- Top of a pipetting head. It carries the pump motor and the nut by which the whole head is raised and lowered.
- Datum: pump axis, at the top edge of the head's back plate; x forward, y along the head, z up, in mm.
- Back plate: x -26 to -20, y -28 to 24, M3 threads at x -23, y -10, 5 and 19. Nothing may reach behind x -26.
- Pump motor, on top: NEMA 11, 22 pilot, M2.5 on a 23 square. It pushes up with 120 N.
- Lifting nut, on top at x -17, y -46: barrel 10.2, M3 screws 16 apart in y. It pushes down with 130 N.
- The pump's bar rises to z 0 and stops on this part. Its nut, 20 across, stands 5 higher with its screws.
- Two 4 mm guide rods end at x 0, y ±24, z 4.
- Sensor M5 x 0.5 at x 9, y -20; target M6 at x -18, y -20; cable anchor M3 at x 13, y -48.
- Room up to z 11, but only to z 9.3 under the lifting motor's screw heads and to z 8.5 under the sensor over the target. 100 a year.

The drive bar stops against the underside, so that face must be clear. The shelf is one 8 mm plate of 6061-T6, 46 x 89 mm, milled from below in one set-up and anodised.

The motor's M2.5 screws sink into 3 mm counterbores. Its 22.1 mm bore goes right through, so it centres the motor above and swallows the bar's nut from below. The rods end in blind holes 4.5 mm deep.

The lifting nut hangs 18 mm beyond the back plate: 130 x 18 = 2.3 N·m on a 46 x 8 mm section, 4.8 MPa.

The pump's push is harder on the joint. It acts 26 mm from the rear edge and the screws only 3 mm: 120 x 26 / 3 = 1,040 N, or about 350 N for each of three M3 screws.

Nut, sensor, target and anchor have their threads in the plate.

The model, in build123d:

```python
"""Head shelf. The brief's datum lies at x 10, y 0, z 310 here."""

from build123d import *

WAY = {"+X": (1, 0, 0), "-X": (-1, 0, 0), "+Y": (0, 1, 0), "-Y": (0, -1, 0), "+Z": (0, 0, 1), "-Z": (0, 0, -1)}
CLEAR = {2.5: 2.9, 3: 3.4, 4: 4.5, 5: 5.5, 6: 6.6}  # ISO 273 clearance holes


def grid(firsts, seconds):
    return [(a, b) for a in firsts for b in seconds]


def about(middle, width):
    return middle - width / 2, middle + width / 2


def square(middle, a, b):
    return grid(about(middle[0], a), about(middle[1], b))


def on(side, level, spots):
    """Places on a face that looks toward side; each spot gives the two other coordinates."""
    k = "XYZ".index(side[1])
    x, y, z = WAY[side]
    return [Plane((*s[:k], level, *s[k:]), x_dir=(abs(z) - y, x, 0), z_dir=(x, y, z)).location for s in spots]


TARGET_D = 6
Z_SCREW = (-7, -46)
BACK_X = (-16, -10)
BAR_Z = (262, 274)
STROKE = 36
P_SCREW = (10, 0)
GUIDES = grid([10], (-24, 24))
SHELF_Z = (BAR_Z[1] + STROKE, BAR_Z[1] + STROKE + 8)
SHELF_SCREWS = grid([sum(BACK_X) / 2], (-10, 5, 19))
Z_SENSOR, P_SENSOR = (-8, -20), (19, -20)
HEAD_TIE = (23, -48)


def block(x, y, z, mode=Mode.ADD):
    with Locations((min(x), min(y), min(z))):
        Box(abs(x[1] - x[0]), abs(y[1] - y[0]), abs(z[1] - z[0]), align=Align.MIN, mode=mode)


def drill(places, d, depth=None):
    with Locations(places):
        Hole(d / 2, depth)


def counterbore(places, d, across, depth):
    with Locations(places):
        CounterBoreHole(CLEAR[d] / 2, across / 2, depth)


top = SHELF_Z[1]
with BuildPart() as p:
    block((BACK_X[0], 30), (-60, 29), SHELF_Z)
    drill(on("+Z", top, [P_SCREW]), 22.1)
    counterbore(on("-Z", SHELF_Z[0], square(P_SCREW, 23, 23)), 2.5, 5.2, 3)  # NEMA 11
    drill(on("+Z", top, [Z_SCREW]), 10.4)
    drill(on("+Z", top, grid([Z_SCREW[0]], about(Z_SCREW[1], 16)) + [HEAD_TIE]), 3)
    drill(on("+Z", top, SHELF_SCREWS), CLEAR[3])
    drill(on("-Z", SHELF_Z[0], GUIDES), 4.1, 4.5)
    drill(on("+Z", top, [P_SENSOR]), 5)
    drill(on("+Z", top, [Z_SENSOR]), TARGET_D)

result = p.part
```
